A robot's soldering iron hangs on a vertical 12 mm shaft that turns. The housing carries that shaft on a lifting slide.

Measured from the shaft's axis and the top of the shelf below:

- Two 6001 bearings (12 x 28 x 8 mm) stand on the shelf, 43 mm over both. A wave washer and shim, 1.7 mm together, press on the upper one's outer ring.
- Shelf: four M4 screws from below, 14 mm either side, 14 mm forward and 30 mm back.
- Slide: a flat face 44 mm back, with M4 threads 23 mm either side at heights 16 and 40 mm.
- Photo sensor: 12 mm wide, base at height 41 mm, two M3 screws 7.5 mm either side and 22 mm back.
- Two 3 mm stop pins stand on a radius of 18.5 mm, 30° either side of the front, on a top face at 48 mm. They take 1.2 N m.
- A cable clip's M3 screw in the left side, 11.5 mm back, height 24 mm.

Yearly need: 400.

Both bearings must be in line, so they share one 28 mm seat, bored from below in a single cut. It is 44.7 mm deep: 43 mm of bearings and spacer, and 1.7 mm for washer and shim. A lip 3.3 mm thick with a 24 mm eye remains at the top, and the washer pushes against it. The shelf closes the bore from below.

Seen from above, the shape is a 38 mm wide body with a 54 mm flange at the back. That is a constant section, so it is extruded in 6063-T6 and sawn. Flange and ends are then faced, to a height of 48 mm, and the seat is bored square to them. The flange is 8 mm thick, and its screws stand beside the body, where a key reaches them from the front.

A pocket 7 mm deep and 13 mm wide across the top takes the sensor. At 1.2 N m a stop pin sees 1.2 / 0.0185 = 65 N, which a pin pressed 5 mm deep carries.

The part in CadQuery (millimetres):

```python
"""R housing."""

import math
import cadquery as cq

SIDES = (-1, 1)
PITCH = {2.5: 0.45, 3: 0.5, 4: 0.7, 5: 0.8, 6: 1, 8: 1.25}
TAP_DRILL = {2.5: 2.05, 3: 2.5, 4: 3.3, 5: 4.2, 6: 5, 8: 6.8}
CLEAR = {2.5: 2.9, 3: 3.4, 4: 4.5, 5: 5.5, 6: 6.6, 8: 9}
SHIM = 0.3  # DIN 988; chosen from 0.1 to 0.5, so that the wave washer has its height
LEAD_IN = 0.4  # chamfer at seats and shaft ends
REAM, REAM_TAIL = 0.2, 1.5  # a dowel's hole is drilled so much smaller, and so much deeper if it is blind
RAIL_12 = (190, 12, 8, 25, 8, 4.5, 13, 3, 27, 34.7, 21.7, 15, 20, 3.5)
SENSOR_PITCH = 15
SHAFT_AT = (-20, -65)
BEARING_6001 = (12, 28, 8)
SHELF_Z = 128
SHELF_T = 8
SHELF_TOP = SHELF_Z + SHELF_T
SLIDE_T = 8
SLIDE_FACE = -RAIL_12[6] - SLIDE_T
HOUSING_W, HOUSING_H, HOUSING_FLANGE, HOUSING_EYE = 38, 48, (54, 8), 24
HOUSING_SEAT = HOUSING_H - 5
WAVE_WASHER = (23, 27.6, 0.3, 1.4)  # bore, outside, strip, fitted height; it preloads both bearings with 40 N
HOUSING_BOLTS = [(SHAFT_AT[0] + s * 23, z) for s in SIDES for z in (152, 176)]
SHELF_BOLTS = [(SHAFT_AT[0] + s * 14, y) for s in SIDES for y in (-79, -35)]
R_FLAG_R = 22
R_SENSOR_SINK = (13, 7)
DOG_PIN, DOG_PIN_R, DOG_PIN_ANGLE = 3, 18.5, 30
LOOP_MOVING = (-53.5, 160)


def mirrored(half):
    """A whole outline from its right half."""
    return [*half, *[(-x, y) for x, y in half[::-1]]]


def holes(place, points, d, depth):
    """Cutters along the normal of the place, or against it if the depth is negative."""
    return place.pushPoints(points).circle(d / 2).extrude(depth)


def tapped(place, points, m, depth):
    """Blind threads at their major diameter, drilled three pitches deeper."""
    drilled = depth + math.copysign(3 * PITCH[m], depth)
    return holes(place, points, m, depth).union(holes(place, points, TAP_DRILL[m], drilled))


def reamed(place, points, d, depth):
    """Blind holes H7 for dowels."""
    drilled = depth + math.copysign(REAM_TAIL, depth)
    return holes(place, points, d, depth).union(holes(place, points, d - REAM, drilled))


DOG_DOWEL = (DOG_PIN, 10, 5)
R_SENSOR_SCREWS = [(SHAFT_AT[0] + s * SENSOR_PITCH / 2, SHAFT_AT[1] + R_FLAG_R) for s in SIDES]
DOG_PINS = [(SHAFT_AT[0] + s * DOG_PIN_R * math.sin(math.radians(DOG_PIN_ANGLE)), SHAFT_AT[1] - DOG_PIN_R * math.cos(math.radians(DOG_PIN_ANGLE))) for s in SIDES]


def housing_section():
    half, wide = HOUSING_W / 2, HOUSING_FLANGE[0] / 2
    return mirrored([(half - 3, -half), (half, 3 - half), (half, rear - HOUSING_FLANGE[1]), (wide, rear - HOUSING_FLANGE[1]), (wide, rear)])


def own(points):
    return [(x - SHAFT_AT[0], y - SHAFT_AT[1]) for x, y in points]


rear = SLIDE_FACE - SHAFT_AT[1]
bottom = cq.Workplane("XY")
top = cq.Workplane("XY", origin=(0, 0, HOUSING_H))
sink = cq.Workplane("XY", origin=(0, 0, HOUSING_H - R_SENSOR_SINK[1]))
back = cq.Workplane("XZ", origin=(0, rear, 0))
left = cq.Workplane("YZ", origin=(-HOUSING_W / 2, 0, 0))

housing = (
    cq.Workplane("XY")
    .polyline(housing_section())
    .close()
    .extrude(HOUSING_H)
    .cut(holes(bottom, [(0, 0)], HOUSING_EYE, HOUSING_H))
    # the lower bearing stands on the shelf, and the wave washer presses on the upper
    .cut(holes(bottom, [(0, 0)], BEARING_6001[1], HOUSING_SEAT + WAVE_WASHER[3] + SHIM))
    .faces("<Z")
    .edges("%CIRCLE")
    .chamfer(LEAD_IN)
)
housing = (
    housing
    .cut(sink.center(0, R_FLAG_R).rect(HOUSING_W, R_SENSOR_SINK[0]).extrude(R_SENSOR_SINK[1]))
    .cut(holes(back, [(x - SHAFT_AT[0], z - SHELF_TOP) for x, z in HOUSING_BOLTS], CLEAR[4], HOUSING_FLANGE[1]))
    .cut(tapped(bottom, own(SHELF_BOLTS), 4, 9.5))
    .cut(tapped(sink, own(R_SENSOR_SCREWS), 3, -6))
    .cut(tapped(left, [(LOOP_MOVING[0] - SHAFT_AT[1], LOOP_MOVING[1] - SHELF_TOP)], 3, 5))
    .cut(reamed(top, own(DOG_PINS), DOG_DOWEL[0], -DOG_DOWEL[2]))
)

result = housing
```
